Under the chip sack of a mobile extractor we need something for the sack to stand on. It hangs between two parallel rails of 22 mm tube whose inner faces are 344 mm apart.

Take the rearmost screw hole as the datum, and measure forward along the machine. The rails run level, 117 mm above the floor, as far as 180 mm, then fall at 23.6 degrees. Each has 3.8 mm holes for 4.8 mm tapping screws in its inner face, on its centreline, at 0, 135 and 265 mm; the last is 80 mm above the floor.

The sack's base is 216 mm across, centred 164 mm forward, and its underside hangs 18 mm above the floor. Allow 180 N, for damp chips and the air pressure in the sack. The front crossbar begins at 364 mm. Keep 3 mm of air above the floor. 4,000 a year.

The sack hangs far below the rails, so the tray is a shallow U: a floor at sack height with two sides that rise to the screws. It is 1.2 mm DC01 sheet, laser cut, folded and powder coated, which needs no press tool at 4,000 a year.

The floor is 338 mm long, so the 216 mm base stands well inside it, and the front edge stays 53 mm behind the crossbar. The front and rear edges are folded down 12 mm. These lips stiffen the floor across its 344 mm span and still clear the ground by 5 mm. There is no wall at either end.

The sides follow the rails, level and then sloping, and end up to 8 mm above the rails' centreline. Six screws share 180 N, or 30 N each on average. Their holes are 6 mm for a 4.8 mm screw, which takes up the bending errors of tube and sheet.

CAD program (FreeCAD, mm):

```python
"""Tray. X runs forward from 15 mm behind the rearmost screw hole, Z up from the underside of the tray's floor, 17 mm above the ground."""

import math

import FreeCAD as App
import Part
from FreeCAD import Vector

TUBE_D = 22
RAIL_Y, RAIL_Z, RAIL_X = 183, 117, (-345, 195)
FRONT_X = 390
FRONT_Z = 32
SHEET = 1.2
TRAY_T, TRAY_X, TRAY_Z, TRAY_TOP, TRAY_LIP, TRAY_SCREWS = SHEET, (-12, 326), 17, 125, 12, (15, 150, 280)  # lips and screws
SLOPE = (RAIL_Z - FRONT_Z) / (FRONT_X - RAIL_X[1])
TRAY_Y = RAIL_Y - TUBE_D / 2


def rail_z(x):
    return RAIL_Z - max(x - RAIL_X[1], 0) * SLOPE


def bottom_edges(shape):
    """The edges along X at the bottom of the shape."""
    bottom = min(v.Z for v in shape.Vertexes)
    return [e for e in shape.Edges if e.BoundBox.ZMax < bottom + 0.1 and e.BoundBox.XLength > 0.1]


def tray():
    t = TRAY_T
    x0, x1, y = TRAY_X[0] + 2 * t, TRAY_X[1] - 2 * t, TRAY_Y - 2 * t

    # floor and sides, folded up
    top = [(x, rail_z(x) + TRAY_TOP - RAIL_Z - TRAY_Z) for x in (x1, RAIL_X[1] - 10, x0)]
    points = [Vector(x, -TRAY_Y, z) for x, z in [(x0, 0), (x1, 0), *top, (x0, 0)]]
    channel = Part.Face(Part.makePolygon(points)).extrude(Vector(0, 2 * TRAY_Y, 0))
    corners = [e for e in channel.Edges if e.BoundBox.YLength > 1 and e.BoundBox.ZMin > 1]
    channel = channel.makeFillet(5, corners)
    channel = channel.makeFillet(2 * t, bottom_edges(channel))

    inside = Part.makeBox(x1 - x0 + 20, 2 * (TRAY_Y - t), TRAY_TOP, Vector(x0 - 10, t - TRAY_Y, t))
    inside = inside.makeFillet(t, bottom_edges(inside))

    screws = [
        Part.makeCylinder(6 / 2, 2 * (TRAY_Y + 1), Vector(x, -TRAY_Y - 1, rail_z(x) - TRAY_Z), Vector(0, 1, 0))
        for x in TRAY_SCREWS
    ]

    # end lips, folded down
    def point(x, z):
        return Vector(x, 3 - y, z)

    def bend(r):
        c = r * math.sqrt(0.5)
        return Part.Arc(point(x1, r - t), point(x1 + c, c - t), point(x1 + r, -t)).toShape()

    outline = Part.Wire([
        Part.makeLine(point(x1 - t, t), point(x1, t)),
        bend(2 * t),
        Part.makeLine(point(x1 + 2 * t, -t), point(x1 + 2 * t, -TRAY_LIP)),
        Part.makeLine(point(x1 + 2 * t, -TRAY_LIP), point(x1 + t, -TRAY_LIP)),
        Part.makeLine(point(x1 + t, -TRAY_LIP), point(x1 + t, -t)),
        bend(t),
        Part.makeLine(point(x1, 0), point(x1 - t, 0)),
        Part.makeLine(point(x1 - t, 0), point(x1 - t, t)),
    ])
    lip = Part.Face(outline).extrude(Vector(0, 2 * (y - 3), 0))
    lip = lip.makeFillet(3, bottom_edges(lip))
    other_lip = lip.mirror(Vector((x0 + x1) / 2, 0, 0), Vector(1, 0, 0))

    return channel.cut([inside, *screws]).multiFuse([lip, other_lip]).removeSplitter()


result = tray()
Part.show(result)
```
